- Joins a prosthetic knee to the socket above, so that the socket can tilt by 7° each way.
- Datum: knee axle; x forward, y inward, z up, mm.
- It stands on an aluminium head, level at z = 22, from x = −6.5 to 36 and 48 wide. From x = 21 forward it is only 43 wide, with front corners of 9 radius; there a plastic cap, 2.5 thick, fills each side up to z = 21.8. The head has four M4 threads at x = 3 and 27, y = ±17.5.
- The socket's ring has a hollow seat of 25 radius about (15, 0, 11). Its four M8 screws press 9 kN each on faces sloped at 14°, 30.5 above that centre. Standard pyramid: 17 square at the top, 12 high.
- A lock spring, 6 mm wide, pushes up against it at x = 5.5, z = 29.2. The lock's lever needs a way 8.5 wide up to z = 25.2, from the rear edge to x = 19.5. The cord lifts its inner knob, 8 mm across, which lies at (−11.7, 17.5, 17) and rises by 6.
- A 3 mm cord sheath ends at about (−20, 17.5, 40), leaning 30° back; cord pull 16 N, or 100 N when the lock is under load and won't lift.
- Load: 1,200 N and 60 Nm at every step. Sweat.
- 300 a year.

The pyramid narrows downward to a neck 11 mm square. If that neck took 60 Nm alone, the stress would be 60,000 / 222 = 270 MPa at each step, on top of the screws' pull. Aluminium would tire; stainless steel 420 at 38 HRC has the reserve and resists sweat.

Dome, pyramid, plate and sheath post would waste much bar if milled, so the part is investment cast. The underside, the holes and the pockets are then machined.

The plate is 3 mm thick and follows the head's outline, out over the cap's sides. Four countersunk M4 screws hold it, in 10 mm spot faces cut into the dome's skirt. Under the dome a ring-shaped hollow, 30 mm outside, 19 mm inside and 4.5 mm deep, saves weight and leaves a core of metal below the neck. A 1 mm radius eases the neck's corner.

The sheath's seat stands on a slim post at the rear, so the socket can be tilted without moving the end of the sheath. The post is 2 mm thick and 6.5 wide. A pull of 100 N toward the knob passes up to 9 mm from its middle and bends it with 100 × 9 / 4.3 = 210 MPa, which the steel bears easily.

The part in build123d (millimetres):

```python
"""Knee pyramid. Hardened steel: the four alignment screws press on it with 9 kN each, and its neck sees 360 MPa from them and 175 more at 60 Nm. Four M4 screws hold it on the upper body."""

import math
from build123d import *

dome_r, dome_skirt_r, skirt_fillet, neck_z = 25, 19, 0.4, 23.5
pyramid_w, pyramid_h, pyramid_r, pyramid_angle, neck_fillet = 17, 12, 4.5, 14, 1
head_w, head_top, head_rear, head_front, head_corner_r, head_edge_r = 48, 22, -6.5, 36, 9, 1.5
dome_x, dome_z = 15, 11
lid_t = 3
lid_hollow = (30, 19, 4.5)  # outside, inside, depth
lid_screw_pitch = (24, 35)
lid_screw_head = 9
lid_spot_d = 10
ear_mouth, ear_lean, ear_post_t, ear_post_top = (-18, 36.5), 30, 2, 29
pawl_w = 8
pocket_w, pocket_top, pocket_front = 8.5, 25.2, 19.5
pawl_spring_x = 5.5
pawl_spring_top = 29.2
pawl_spring_room = 6.4
knob_l = 6
knob_stem_l = 10.5
cord_d = 1.2
sheath_d = 3
sheath_stop_d = 6.5
sheath_stop_l = 8


def polar(r, angle, centre=(0, 0)):
    return centre[0] + r * math.cos(math.radians(angle)), centre[1] + r * math.sin(math.radians(angle))


def tan(angle):
    return math.tan(math.radians(angle))


cord_y = pawl_w / 2 + knob_stem_l + knob_l / 2
lid_top = head_top + lid_t
lid_spot_z = lid_top + (lid_spot_d - lid_screw_head) / 2
lid_screws = [(dome_x + u * lid_screw_pitch[0] / 2, v * lid_screw_pitch[1] / 2) for u in (-1, 1) for v in (-1, 1)]
ear_place = Location((ear_mouth[0], cord_y, ear_mouth[1]), (0, -ear_lean, 0)) * Pos(0, 0, sheath_stop_l / 2)  # the sheath's end; z points into the sheath
BASE = (Align.CENTER, Align.CENTER, Align.MIN)


def side(y):
    """The side view's plane at y; its normal points outward, to -Y."""
    return Plane.XZ.offset(-y)


def lathe(points, axis=Axis.Z):
    """A round body from its half section (radius, length)."""
    with BuildPart() as part:
        with BuildSketch(Plane.XZ if axis == Axis.Z else Plane.XY):
            with BuildLine():
                Polyline(*points, close=True)
            make_face()
        revolve(axis=axis)
    return part.part


def near(sketch, *points):
    return [sketch.vertices().sort_by_distance((*p, 0))[0] for p in points]


def drilled(d, depth, tap_d=0, tap_depth=0):
    """A blind hole below z = 0 that ends in the drill's point, with a wider threaded or reamed length at its mouth."""
    mouth = [(tap_d / 2, 0), (tap_d / 2, -tap_depth), (d / 2, -tap_depth)] if tap_d else [(d / 2, 0)]
    return lathe([(0, 0), *mouth, (d / 2, -depth), (0, -depth - d / 2 / tan(59))])


def pyramid(base_z):
    """The pyramid on its dome, about the dome's centre, standing on base_z."""
    with BuildPart() as part:
        with BuildSketch(Plane.XZ):
            with BuildLine():
                rim, crown = (dome_skirt_r, math.sqrt(dome_r**2 - dome_skirt_r**2)), (math.sqrt(dome_r**2 - neck_z**2), neck_z)
                Polyline(crown, (0, neck_z), (0, base_z), (dome_skirt_r, base_z), rim)
                RadiusArc(crown, rim, dome_r)
            make_face()
        revolve()
        with BuildSketch(Plane.XY.offset(neck_z + pyramid_h)):
            RectangleRounded(pyramid_w, pyramid_w, pyramid_r)
        extrude(amount=-pyramid_h, taper=pyramid_angle)
        fillet([e for e in part.edges().filter_by_position(Axis.Z, neck_z - 0.01, neck_z + 0.01) if not e.is_closed], neck_fillet)
    return part.part


def dome_hollow(outside, inside, depth):
    """A ring under the dome that saves weight, and leaves it solid under the pyramid's neck."""
    return lathe([(inside / 2, 0), (outside / 2, 0), (outside / 2, depth), (inside / 2, depth)])


def head_plan(front, width, radius):
    with BuildSketch() as sketch:
        with Locations((front, 0)):
            Rectangle(front - head_rear, width, align=(Align.MAX, Align.CENTER))
        fillet(sketch.vertices().group_by(Axis.X)[-1], radius)
    return sketch.sketch


def pawl_pocket():
    with BuildSketch() as sketch:
        with Locations((pocket_front - head_front / 2, 0)):
            SlotOverall(head_front, pocket_w)
    return sketch.sketch


def ear_side():
    """A post that rises between the dome and the inner knob, and carries the sheath's seat so far over that knob that the cord's eye and ferrule rise freely."""
    cup = [polar(u * sheath_stop_d / 2, ear_lean, polar(v * sheath_stop_l, 90 + ear_lean, ear_mouth)) for u, v in ((1, 1), (-1, 1), (-1, 0), (1, 0))]
    nape, throat = (head_rear + ear_post_t, ear_post_top + ear_post_t), (head_rear, ear_post_top - ear_post_t)
    with BuildSketch() as sketch:
        Polygon((head_rear, head_top), (nape[0], head_top), nape, *cup, throat, align=None)
        fillet(near(sketch, nape, throat), ear_post_t)
        fillet(near(sketch, *cup[:3]), 1)
    return sketch.sketch


def lid_casting(stock=0.0):
    """The knee's pyramid before it is machined, with stock on its underside."""
    with BuildPart() as part:
        with BuildSketch(Plane.XY.offset(lid_top)):
            add(head_plan(head_front, head_w, head_corner_r))
        extrude(amount=-lid_t - stock)
        fillet(part.edges().group_by(Axis.Z)[-1].sort_by(Axis.X)[1:], head_edge_r)
        with Locations((dome_x, 0, dome_z)):
            add(pyramid(lid_top - dome_z))
        fillet([e for e in part.edges().filter_by_position(Axis.Z, lid_top - 0.01, lid_top + 0.01) if e.is_closed], skirt_fillet)
        with BuildSketch(side(cord_y)):
            add(ear_side())
        extrude(amount=sheath_stop_d / 2, both=True)
    return part.part


with BuildPart() as part:
    add(lid_casting())
    with Locations(*[(x, y, lid_spot_z) for x, y in lid_screws]):
        Cylinder(lid_spot_d / 2, dome_r, align=BASE, mode=Mode.SUBTRACT)
        CounterSinkHole(2.25, lid_spot_d / 2, counter_sink_angle=90)
    # The hollow, room for the pawl and its spring, and the sheath's seat
    with Locations((dome_x, 0, head_top)):
        add(dome_hollow(*lid_hollow), mode=Mode.SUBTRACT)
    extrude(pawl_pocket(), amount=pocket_top, mode=Mode.SUBTRACT)
    with Locations((pawl_spring_x, 0, 0)):
        Cylinder(pawl_spring_room / 2, pawl_spring_top, align=BASE, mode=Mode.SUBTRACT)
    with Locations(ear_place):
        Cylinder(cord_d / 2 + 0.4, sheath_stop_l, mode=Mode.SUBTRACT)
        with Locations((0, 0, sheath_stop_l / 2)):
            add(drilled(sheath_d + 0.4, sheath_stop_l / 2), mode=Mode.SUBTRACT)

result = part.part
```
